Two small servo motors drive a robot's wrist by toothed belts. Each is let into the wrist housing through a window, and something must hang it there and let the belt be tightened.

Datum: the motor's axis, with the belt running along x.

- Motor: 40 mm square flange, pilot 30 mm x 3, four 4.5 mm holes on a 46 mm circle at 45°. Screws come from the motor's side, M4 x 10 through a 6 mm flange.
- Housing: a flat face with a window 58 mm high. Four M4 threads at x ±13, y ±34.
- Belt adjustment: 2 mm each way along x.
- Belt pull up to about 100 N at peak torque, 0.96 N m.
- Dry, under a cover.
- 800 a year.

The motor's flange is smaller than the window, so a flat plate bridges it. Loads are small: 0.96 N m and 100 N on four M4 screws. Cost and a simple adjustment decide, so the plate is laser-cut S235, zinc-plated, with no bends.

- **Outline:** 44 x 78 mm with 4 mm corners. It rests on 10 mm of housing above and below the window.
- **Thickness:** 4 mm. It takes the motor's 3 mm pilot without letting it through, and the 4 mm of M4 screw beyond the motor's flange.
- **Centre hole:** 30.3 mm, which locates the pilot closely enough for a belt drive.
- **Motor holes:** tapped M4 in the plate, because the M4 x 10 screws end flush with its far face and leave no thread for a nut. It also saves four loose pieces.
- **Slots:** four, 4.5 mm wide with 4 mm between end centres, along the belt. The motor slides in to slip the belt on, slides out to tighten it, and is clamped by the same four screws.

The part in build123d (millimetres):

```python
"""Motor plate."""

import math
from dataclasses import dataclass
from build123d import *

PITCH = {3: 0.5, 4: 0.7, 5: 0.8, 6: 1, 8: 1.25, 10: 1.5, 12: 1.75, 16: 2}
CLEARANCE = {3: 3.4, 4: 4.5, 5: 5.5, 6: 6.6, 8: 9, 10: 11, 12: 14, 16: 18}
DRILL_POINT = 140


def sign(side):
    return 1 if side[0] == "+" else -1


def spot(side, level, a=0, b=0):
    return {"X": (level, a, b), "Y": (a, level, b), "Z": (a, b, level)}[side[-1]]


def polar(r, angle, centre=(0, 0)):
    return (centre[0] + r * math.cos(math.radians(angle)), centre[1] + r * math.sin(math.radians(angle)))


def ring(pcd, count, start=0, centre=(0, 0)):
    return [polar(pcd / 2, start + 360 * k / count, centre) for k in range(count)]


def corners(a, b, centre=(0, 0)):
    return [(centre[0] + i * a, centre[1] + j * b) for i, j in ((1, 1), (-1, 1), (-1, -1), (1, -1))]


def polygon(*points):
    """Corners (a, b), or (a, b, radius) where they are rounded."""
    with BuildSketch() as sketch:
        with BuildLine():
            Polyline(*[p[:2] for p in points], close=True)
        make_face()
        for a, b, r in (p for p in points if len(p) > 2 and p[2]):
            fillet(sketch.vertices().sort_by_distance((a, b, 0))[0], r)
    return sketch.sketch


def spun(axis, profile, centre=(0, 0)):
    """A round body from its half section: points (radius, level) or (radius, level, corner radius)."""
    origin = spot(axis, 0, *centre)
    radial = Vector((0, 0, -1) if axis != "Z" else (0, 1, 0))
    section = Plane(origin, x_dir=radial, z_dir=radial.cross(Vector(spot(axis, 1)))).location * polygon(*profile).face()
    with BuildPart() as body:
        revolve(section, Axis(origin, spot(axis, 1)))
    return body.part


@dataclass
class Holes:
    """Holes from the level top, depth deep: "drill", "sink" (flat floor), "ream" or "tap" (d is the thread)."""
    name: str
    side: str
    top: float
    at: list
    d: float
    depth: float
    kind: str = "drill"
    through: bool = False
    fine: float = 0
    tip: float = DRILL_POINT

    @property
    def pitch(self):
        return self.fine or PITCH[self.d]

    @property
    def drill_d(self):
        return round((self.d - self.pitch) * 10 + 0.01) / 10 if self.kind == "tap" else self.d - 0.2 if self.kind == "ream" else self.d

    @property
    def full_depth(self):
        """How deep the last tool cuts its full size."""
        return self.depth + self.through * (2.2 * self.pitch if self.kind == "tap" else 1)

    @property
    def drill_depth(self):
        return self.full_depth + (2 * self.pitch if self.kind == "tap" else 0.5 if self.kind == "ream" else 0)

    @property
    def point(self):
        return 0 if self.kind == "sink" else self.drill_d / 2 / math.tan(math.radians(self.tip / 2))

    def cutters(self):
        section = [(0, 0), (self.d / 2, 0), (self.d / 2, self.full_depth), (self.drill_d / 2, self.full_depth), (self.drill_d / 2, self.drill_depth), (0, self.drill_depth + self.point)]
        section = [(r, self.top - sign(self.side) * h) for r, h in dict.fromkeys(section)]
        hole = spun(self.side[1], section)
        return [hole.moved(Pos(spot(self.side, 0, *p))) for p in self.at]


def machine(features):
    """Cuts the features from the part that is being built."""
    for feature in features:
        add(feature.cutters(), mode=Mode.SUBTRACT)


@dataclass
class Motor:
    """An AC servo motor. Its flange face is z = 0 and its shaft points up; lengths are those of stator, brake and encoder."""
    name: str
    frame: float
    lengths: tuple
    flange_t: float
    pilot: float
    pcd: float
    screw: int
    shaft: float
    shaft_length: float
    key: tuple  # width, length
    grams: int
    plug_h: float = 14
    pilot_h = 3

    @property
    def length(self):
        return sum(self.lengths)

    def holes(self, centre=(0, 0)):
        return ring(self.pcd, 4, 45, centre)

    def socket(self, lead, end=1):
        """Where the power (1) or the encoder (-1) lead leaves its plug, toward the flange (1) or the brake (-1)."""
        return (lead * 0.17 * self.frame, self.frame / 2 + self.plug_h / 2, (1 + end) * 0.1 * self.frame - self.lengths[0])


WRIST_MOTOR = Motor("AC servo motor 40 frame, 100 W, 0.32 N m, 1.1 A, 24 V brake, absolute encoder", 40, (54, 26, 16), 6, 30, 46, 4, 8, 25, (3, 10), 650, 8)
PLATE_T, PLATE_SIZE, PLATE_SCREWS = 4, (44, 78), corners(13, 34)
MOTOR_PLATE_CUTS = [Holes("Motor threads", "+Z", PLATE_T, WRIST_MOTOR.holes(), 4, PLATE_T, "tap", True)]
PLATE_SLIDE = 2  # each way, to tension the belt


def motor_plate_blank():
    with BuildSketch() as blank:
        RectangleRounded(*PLATE_SIZE, 4)
        Circle(WRIST_MOTOR.pilot / 2 + 0.15, mode=Mode.SUBTRACT)
        with Locations(PLATE_SCREWS):
            SlotCenterToCenter(2 * PLATE_SLIDE, CLEARANCE[4], mode=Mode.SUBTRACT)
    return blank.sketch


blank = motor_plate_blank()
thickness = PLATE_T
cuts = MOTOR_PLATE_CUTS

with BuildPart() as sheet:
    extrude(blank, thickness, dir=(0, 0, 1))
    machine(cuts)

result = sheet.part
```
